A chain of soft air bellows runs along each finger of a training glove. Between every two bellows something must hold them to the cloth, join them airtight and let the air through. That is your part, 720,000 a year.

Datum: the cloth's outer face, with the bellows' axis 9.5 above it. Each bellows is 17 over its crests and ends in a soft neck: bore 10.6, outside 13.08, 1.85 long. The last roots of the two bellows are to lie 5.5 apart. Air is at -55 to +120 kPa. Pressure pushes the necks toward your part; vacuum pulls on each with up to 13 N. The thrusts from both sides cancel, but the chain must not bow sideways or lift. The cloth stretches beneath, so the footprint along the finger should stay under 8.

The neck has to seal under pressure and stay on under vacuum, without glue. On each face a barb stands in a groove. The barb's shank is 11 and the groove's outside 13, so the neck, stretched over the shank, is squeezed by about 17%. A ridge of 11.4 lies behind it. The groove is 2.5 deep, which leaves the squeezed neck room to lengthen. An 8.6 bore carries the air through.

The body is 6 long, 17 wide and 18 high, as tall as the crests and round on top. Below the ring it is cored out to two legs and a 1.4 web. The web has two 1.2 eyes for needle and thread, 1.9 above the cloth and 11 apart, so the part is sewn on like a shank button and takes little cloth.

PA6 is tough enough for the ridges, only 0.2 high, to strip out of the mould, once the two core pins of the bore are drawn and the shanks can give inward. Both faces are alike, so the part is parted through its middle and can't be fitted backwards.

The model, in build123d:

```python
"""Bracket. A bellows is pushed onto the barb on each face. The web under its ring has two eyes, by which it is sewn on like a shank button.
The cloth's outer face is y = 0, Y points away from it, and Z runs along the finger from the middle of the part."""

import math
from build123d import *

LEAD_IN = 0.3
BRACKET_W, BRACKET_H, BRACKET_L, BRACKET_R, AXIS_H = 17, 18, 6, 7.5, 9.5
BRACKET_WALL, BRACKET_WEB = 1.4, 1
SHANK_D, RIDGE_D, NOSE_D, SHANK_BORE, SEAT_D = 11, 11.4, 10.2, 8.6, 13  # a bracket's barb, and the groove round it, which squeezes the neck by 17%
RIDGE_AT, NOSE_L, NECK_GROOVE = 0.4, 1.6, (BRACKET_L - BRACKET_WEB) / 2  # from the bracket's face
THREAD_HOLE = 1.2
WEB_EYE = (5.5, 1.9)


def tan(a):
    return math.tan(math.radians(a))


def turned(profile):
    """A solid about Z through (radius, z), closed along the axis."""
    with BuildPart() as part:
        with BuildSketch(Plane.XZ) as section:
            Polygon(*profile, (0, profile[-1][1]), (0, profile[0][1]), align=None)
        revolve(section.sketch, axis=Axis.Z)
    return part.part


def arch():
    """Section of a bracket: flat on the cloth, round above."""
    with BuildSketch() as section:
        with Locations((0, BRACKET_H / 2)):
            Rectangle(BRACKET_W, BRACKET_H)
        fillet(section.vertices().group_by(Axis.Y)[-1], BRACKET_R)
        fillet(section.vertices().group_by(Axis.Y)[0], 0.5)
    return section.sketch


def between_legs():
    """What is cored out under a bracket's ring."""
    with BuildSketch() as section:
        Rectangle(BRACKET_W - 2 * BRACKET_WALL, 2 * AXIS_H)
        with Locations((0, AXIS_H)):
            Circle(SEAT_D / 2 + BRACKET_WALL, mode=Mode.SUBTRACT)
        fillet(section.vertices().group_by(Axis.Y)[-1], 0.6)
    return section.sketch


def on_face(z, toward):
    """The place of a barb on the face of the bracket."""
    return Pos(0, AXIS_H, z) * Rot(90 - 90 * toward, 0, 0)


def bellows_barb():
    """It stands on z = 0. Its nose leads the neck into the groove, and its ridge then lies behind the neck, in the first fold; the ridge strips out of its mould."""
    return turned([(SHANK_D / 2, 0), (RIDGE_D / 2, RIDGE_AT), (RIDGE_D / 2, RIDGE_AT + 0.2), (NOSE_D / 2, NOSE_L)])


def neck_groove():
    """The groove round a barb, below z = 0. It squeezes the neck all round, and has room for it to lengthen."""
    inner, outer, root = SHANK_D / 2, SEAT_D / 2, RIDGE_D / 2
    with BuildPart() as part:
        with BuildSketch(Plane.XZ) as section:
            Polygon((inner, 0), (inner, RIDGE_AT - NECK_GROOVE), (root, -NECK_GROOVE), (outer, -NECK_GROOVE), (outer, -LEAD_IN), (outer + LEAD_IN, 0), align=None)
        revolve(section.sketch, axis=Axis.Z)
    return part.part


def barb_bore(deep):
    return post(SHANK_BORE, NOSE_L, -deep)


def post(d, z0, z1):
    return turned([(d / 2, z0), (d / 2 - abs(z1 - z0) * tan(0.6), z1)])


outer, pocket, nipple, hollows = arch(), between_legs(), bellows_barb(), [neck_groove(), barb_bore(BRACKET_L / 2)]
with BuildPart() as part:
    extrude(outer, amount=BRACKET_L / 2)
    extrude(Pos(0, 0, BRACKET_WALL / 2) * pocket, amount=BRACKET_L, mode=Mode.SUBTRACT)
    with Locations(on_face(BRACKET_L / 2, 1)):
        add(nipple)
        add(hollows, mode=Mode.SUBTRACT)
    mirror(about=Plane.XY)
    with Locations(*[(side * WEB_EYE[0], WEB_EYE[1]) for side in (1, -1)]):
        Hole(THREAD_HOLE / 2)

result = part.part
```
